- Job: hard body of a robot thumb's tip. It carries a bonded rubber pad and a touch board, and is exchanged as one when the pad is worn.
- Datum: the end joint; z along the metal root's tang, y to the back.
- Root: 6 mm wide; its tang lies between y 0 and 3.6 and ends at z 14. An M2 thread crosses it at y 1.8, z 11.9 and is reached from the x-negative flank; head 3.5 mm.
- Board: 0.8 mm thick, z 7 to 22.9, front face at y -4.6, 7.2 mm wide at its foot and 6 mm beyond. On its back is a socket 5.4 × 1.75 × 2.7 mm, whose plug leaves toward the joint.
- The gripping end leans 22° from the tang toward the palm.
- The next segment's shell ends in a round of 3.9 mm radius about the joint's centre; the tip curls 26° against it.
- Force on the pad: 6 N. Yearly need: 200.

This tip is exchanged when its pad is worn, so it slides over the tang and one M2 screw holds it.

The pocket has 0.2 mm of room round the root, except behind the tang, where the plastic lies directly on the metal. Inside the flank a raised face meets the tang, with 1.4 mm of plastic under the screw's head, so tightening draws the tip onto metal and not across a gap.

The board lies along the tang while the body leans 22°, so its slot slants through the bed on which the pad is bonded. Behind the slot, a pocket takes socket and plug.

The body is 14.6 mm wide at most and rounded at its end. Toward the next segment it is cut back to leave 0.55 mm. Slanted pockets inside a rounded body, 200 times a year, are a case for powder-printed PA12, then lacquer.

The model, in build123d:

```python
"""Thumb tip. The origin is the end joint, but z runs along the body, which leans 22° from the tang toward the palm; along_tang turns what is drawn along the tang into this frame."""

import functools
import math
from bisect import bisect
from itertools import accumulate
from build123d import *

ROOM = 0.2  # beside a printed face
CLEAR = {1.6: 1.8, 2: 2.2, 2.5: 2.7, 3: 3.4, 5: 5.5}
THIN_BOARD = 0.8
TIP_CRANK = (4, -4)
ROOT_W = 6
TANG_T = 3.6
TANG_END = 14
FLANK_SCREW, FLANK_SEAT = (TANG_T / 2, 11.9), 4.4  # the screw's y and z along the tang; its head lies on x = -FLANK_SEAT, and it goes in from the x-negative flank
TOUCH_W, TOUCH_FOOT, TOUCH_FROM, TOUCH_MOUTH, TOUCH_END = 6, 7.2, 7, 7.9, 1.9  # the board; the mouth of the socket on its back; its end beyond the last chip
THUMB_MIDDLE = (-5.7, 46.7)
THUMB_END = (-10.5, 66.7)
END_ROOT_TURN, END_TURN = 8, 30  # of the tip's root and of its shell, about the end joint
THUMB_PAD_SEAT = 2.2
THUMB_TOUCH_SEAT, THUMB_CHIPS = -4.6, (15.3, 21)  # its touch board lies along the root's tang
THUMB_TIP = [(-4, 7.2, -4, 11, 2.8, 2.8, 3.5), (4, 7.3, -4, 10.6, 2.8, 2.8, 3.3), (10, 7.1, -5, 10.2, 2.6, 2.7, 3), (14, 6.8, -4.8, 9.6, 2.4, 2.6, 3), (17.5, 6.3, -4, 8.9, 2.3, 2.4, 3)]
THUMB_TIP_L, THUMB_BED = 25.3, [(-8, 5.9), (-2.6, 11.3, 4.8), (THUMB_PAD_SEAT + 4, 23, -4), (6, 27)]  # the line between pad and shell
TIP_SOCKET = (5.4, 1.75, 2.7)
FRONT = Plane.XZ  # sketches in (x, z); it looks toward -y
SIDE = Plane.YZ  # sketches in (y, z); it looks toward +x


def shifted(point, by):
    return (point[0] + by[0], point[1] + by[1])


def outline(*stations):
    """The face inside a belt that runs anticlockwise round circles (u, v, r): r < 0 is a hollow, and no r a corner."""
    rings = [(*s, 0)[:3] for s in stations]
    ways = [math.atan2(b[1] - a[1], b[0] - a[0]) + math.asin((a[2] - b[2]) / math.dist(a[:2], b[:2])) for a, b in zip(rings, rings[1:] + rings[:1])]
    rim = lambda ring, way: (ring[0] + ring[2] * math.sin(way), ring[1] - ring[2] * math.cos(way))
    edges = []
    for k, ring in enumerate(rings):
        if ring[2]:
            sense = math.copysign(1, ring[2])
            turn = sense * ((sense * (ways[k] - ways[k - 1])) % math.tau)
            if 1e-6 < abs(turn) < math.tau - 1e-6:
                edges.append(Edge.make_three_point_arc(rim(ring, ways[k - 1]), rim(ring, ways[k] - turn / 2), rim(ring, ways[k])))
        edges.append(Edge.make_line(rim(ring, ways[k]), rim(rings[(k + 1) % len(rings)], ways[k])))
    return Face(Wire(edges))


def slab(face, start, end, plane=SIDE):
    """The face, drawn in the plane, swept from start to end along the plane's normal."""
    return Solid.extrude(plane.offset(start) * face, plane.z_dir * (end - start))


def across(face, width):
    return slab(face, -width / 2, width / 2)


def deep(face, y0, y1):
    return slab(face, -y1, -y0, FRONT)


def disc(at, d):
    return Face(Wire.make_circle(d / 2, Plane((*at, 0))))


def oblong(at, width, length, r):
    u, v = width / 2 - r, length / 2 - r
    return outline(*[(*shifted(at, corner), r) for corner in ((u, -v), (u, v), (-u, v), (-u, -v))])


def grown(face, by):
    return Face(face.outer_wire().offset_2d(by))


def section(z, half, front, back, n_front, n_back, mid, n_thumb=None, halved=False):
    """A skin's outline at z. Fullness 2 is an ellipse, 6 nearly square; halved leaves the back flat."""
    edges, count = [], 16
    for depth, right, left in ((front - mid, n_thumb or n_front, n_front), (back - mid, n_back, n_back))[:1 if halved else 2]:
        turns = [(k * math.pi / 400, right if k < 200 else left) for k in range(401)]
        fine = [Vector(half * math.copysign(abs(math.cos(t)) ** (2 / power), math.cos(t)), mid + depth * (math.sin(t) ** (2 / power) if 0 < k < 400 else 0), z) for k, (t, power) in enumerate(turns)]
        run = [0, *accumulate((b - a).length for a, b in zip(fine, fine[1:]))]
        spots = [(bisect(run, s := run[-1] * k / count) - 1, s) for k in range(1, count)]
        points = [fine[0], *(fine[i] + (fine[i + 1] - fine[i]) * ((s - run[i]) / (run[i + 1] - run[i])) for i, s in spots), fine[-1]]
        ways = [Vector(0, math.copysign(run[-1] / count, way * depth), 0) for way in (1, -1)]
        edges.append(Edge.make_spline(points, ways, parameters=list(range(count + 1)), scale=False))
    return Wire(edges + [Edge.make_line((-half, mid, z), (half, mid, z))] * halved)


def dome(row, to):
    """Rows that close a skin from this row to a round end at z = to."""
    z, half, front, back, n_front, n_back, mid = row
    rows = [(z + (to - z) * math.sqrt(1 - f * f), half * f, mid + (front - mid) * f, mid + (back - mid) * f, n_front, n_back, mid) for f in (0.94, 0.85, 0.72, 0.56, 0.4, 0.25, 0.12)]
    return rows if to > z else rows[::-1]


def even(rows, count):
    """Rows at even steps, on curves that pass through the given ones and never overshoot them."""
    steps = [math.hypot(b[0] - a[0], max(abs(v - u) for u, v in zip(a[1:4], b[1:4]))) for a, b in zip(rows, rows[1:])]
    rates = [[(v - u) / h for u, v in zip(a, b)] for a, b, h in zip(rows, rows[1:], steps)]
    slopes = [rates[0], *([2 * p * q / (p + q) if p * q > 0 else 0 for p, q in zip(a, b)] for a, b in zip(rates, rates[1:])), rates[-1]]
    out = []
    for i in range(count):
        s, k = i * sum(steps) / (count - 1), 0
        while k < len(steps) - 1 and s > steps[k]:
            s, k = s - steps[k], k + 1
        t, h = s / steps[k], steps[k]
        out.append([(1 + 2 * t) * (1 - t) ** 2 * a + t * (1 - t) ** 2 * h * p + t * t * (3 - 2 * t) * b + t * t * (t - 1) * h * q for a, b, p, q in zip(rows[k], rows[k + 1], slopes[k], slopes[k + 1])])
    return out


def skin(rows, inset=0.0, count=12, halved=False):
    """A smooth solid along z through the rows, or one that lies by inset inside it."""
    return Solid.make_loft([section(z, half - inset, front + inset, back - inset, *rest, halved=halved) for z, half, front, back, *rest in even(rows, count)])


def root_side():
    return outline((*TIP_CRANK, 2.2), (TANG_T + 3, 4.5, -3), (TANG_T - 0.8, TANG_END - 0.8, 0.8), (0.8, TANG_END - 0.8, 0.8), (-2, 5.2, -2), (0, 0, 3.1))


def touch_face(chips):
    """Along the tip, from its joint: wide at the socket, and tapered beyond the last chip."""
    side = [(TOUCH_FOOT / 2, TOUCH_FROM), (TOUCH_FOOT / 2, TOUCH_FROM + 4), (TOUCH_W / 2, TOUCH_FROM + 5), (TOUCH_W / 2, chips[-1] + 0.4), (TOUCH_W / 2 - 1, chips[-1] + TOUCH_END)]
    return outline(*side, *[(-x, y) for x, y in side[::-1]])


def plug_room(front):
    """For the socket under a touch board, and for its plug and leads."""
    end = TOUCH_MOUTH + TIP_SOCKET[2] + 0.6
    return across(outline((front, 0), (0, 0), (0, end), (front, end)), ROOT_W + 2 * ROOM)


def root_socket():
    """What a tip leaves free for its root; its back wall lies on the tang."""
    room = grown(root_side(), ROOM) - outline((TANG_T, 5), (TANG_T + 1, 5), (TANG_T + 1, 20), (TANG_T, 20))
    return across(room, ROOT_W + 2 * ROOM)


def touch_room(chips, y0, y1):
    return deep(grown(touch_face(chips), ROOM), y0, y1)


def thumb_neck_side():
    return outline((9.8, 40.7), (16, 47), (16, 71), (1.5, 71.5), (-1.5, 69.4), (-4.4, 71.7, -3), (*THUMB_END, 3.9), (-14.6, 61.5), (-17, 57), (-17, 50.6), (-9.3, 47.9), (*THUMB_MIDDLE, 3.6), (-1, 40.4), (4.6, 39.8))


@functools.cache
def thumb_tip_body():
    return skin(THUMB_TIP + dome(THUMB_TIP[-1], THUMB_TIP_L), count=24)


def along_tang(shape):
    """From the coordinates of the thumb tip's root into those of its shell."""
    return Rot(END_ROOT_TURN - END_TURN, 0, 0) * shape


def thumb_pad_bed():
    """All that lies in front of the bed in which the pad sits, and of the touch board, which slants through that bed."""
    bed = across(outline(*THUMB_BED, (-8, 27)), 20)
    return bed.cut(along_tang(touch_room(THUMB_CHIPS, THUMB_TOUCH_SEAT, 10)))


from_base = Rot(-END_TURN, 0, 0) * Pos(0, -THUMB_END[0], -THUMB_END[1])
with BuildPart() as part:
    add(thumb_tip_body())
    add([thumb_pad_bed(), from_base * across(grown(thumb_neck_side(), 0.55), 30)], mode=Mode.SUBTRACT)
    add(along_tang(touch_room(THUMB_CHIPS, -12, THUMB_TOUCH_SEAT + THIN_BOARD)), mode=Mode.SUBTRACT)
    add([along_tang(root_socket()), along_tang(plug_room(THUMB_TOUCH_SEAT + THIN_BOARD))], mode=Mode.SUBTRACT)
    add(along_tang(slab(oblong((FLANK_SCREW[0], FLANK_SCREW[1] - 2), TANG_T, 8, 1), -FLANK_SEAT, -ROOT_W / 2)))  # the screw draws this pad onto the tang
    add([along_tang(slab(disc(FLANK_SCREW, d), -10, end)) for d, end in ((CLEAR[2], 0), (3.9, -FLANK_SEAT))], mode=Mode.SUBTRACT)

result = part.part
```
